Clear side guards keep a patient on the couch, and a nurse lifts each one out by hand. A guard with its frame weighs about 6.5 kg. The bare polycarbonate, 8 mm thick, is too thin to grip comfortably, so we want a handle piece on both of its faces.

Position: a metal bracket, 186 mm wide, is screwed to the outer face. Above the bracket the clear sheet rises a further 70 mm at the foot end and 84 mm at the head end, in a nearly straight slope. Use that area. The sheet can be cut to match your part.

The handles are gripped with gloves and wiped daily. Four go on each machine, 120 a year, and one shape for all would help stores.

A hand needs a closed opening and a bar thick enough to hold. Two 6 mm pieces with the 8 mm sheet between them make a bar 20 mm thick, and I leave about 18 mm of height above the opening. Lifting 64 N on a 140 mm span bends it with 64 × 140 / 8 / (20 × 18² / 6) = 1 MPa, so ABS is ample.

The piece is a frame 186 mm wide, like the bracket below it. Its top follows the sheet's slope and stands 2 mm above the edge, so the fingers meet the handle first. The opening is 124 mm wide at the bottom, 140 at the top and about 40 high, which takes a gloved hand.

Routing from flat sheet needs no mould for 120 a year. All corners of the outline have 5 mm radius, which a router cutter can follow. Left square, the edges that the fingers close round would press into a gloved hand: once the piece is glued on, the edges of its free face are rounded to 2 mm, all but the bottom one. No finger closes round that, and on the outer face the bracket, 1 mm below it, keeps a cutter out. A hand router rounds the top and the opening. The cutter's guide bearing is at most 10 mm across, so that it follows the corners of the opening. At the two ends the clear sheet runs on, 4 mm below the rounding, which is too little for the bearing and its screw, so the ends are rounded with a file. Rounded before they are glued on, the pieces would no longer fit either face, so the program draws the piece as stores keep it, with square edges. Being flat, the piece fits either face and either guard; glue holds it without screws under the fingers.

CAD program (CadQuery, mm):

```python
"""Guard handle, drawn where it sits on the machine: x runs toward the head end, y up, z through the thickness.
The bracket's top edge is at y = 777, 1 mm below the handle, and its foot end at x = -1199."""

import cadquery as cq

GUARD_TOP = [(-1741, 763), (-1451, 818), (-1199, 847), (-1013, 861), (-846, 868), (-616, 867)]
HANDLE_X = (-1199, -1013)
HANDLE_Z = 778
HANDLE_BAR = 20
HANDLE_T = 6


def handle_window():
    (front, rear), bar = HANDLE_X, HANDLE_BAR
    return (
        cq.Workplane("XY")
        .polyline([
            (front + bar + 12, HANDLE_Z + bar - 4),
            (rear - bar - 10, HANDLE_Z + bar),
            (rear - bar - 6, GUARD_TOP[3][1] - bar + 2),
            (front + bar, GUARD_TOP[2][1] - bar + 5),
        ])
        .close()
        .extrude(HANDLE_T)
        .edges("|Z")
        .fillet(5)
    )


handle = (
    cq.Workplane("XY")
    .polyline([
        (HANDLE_X[0], HANDLE_Z),
        (HANDLE_X[1], HANDLE_Z),
        (HANDLE_X[1], GUARD_TOP[3][1] + 2),
        (HANDLE_X[0], GUARD_TOP[2][1] + 2),
    ])
    .close()
    .extrude(HANDLE_T)  # once it is glued on, the free face's edges are rounded to 2, all but the bottom one
    .edges("|Z")
    .fillet(5)
    .cut(handle_window())
)

result = handle
```
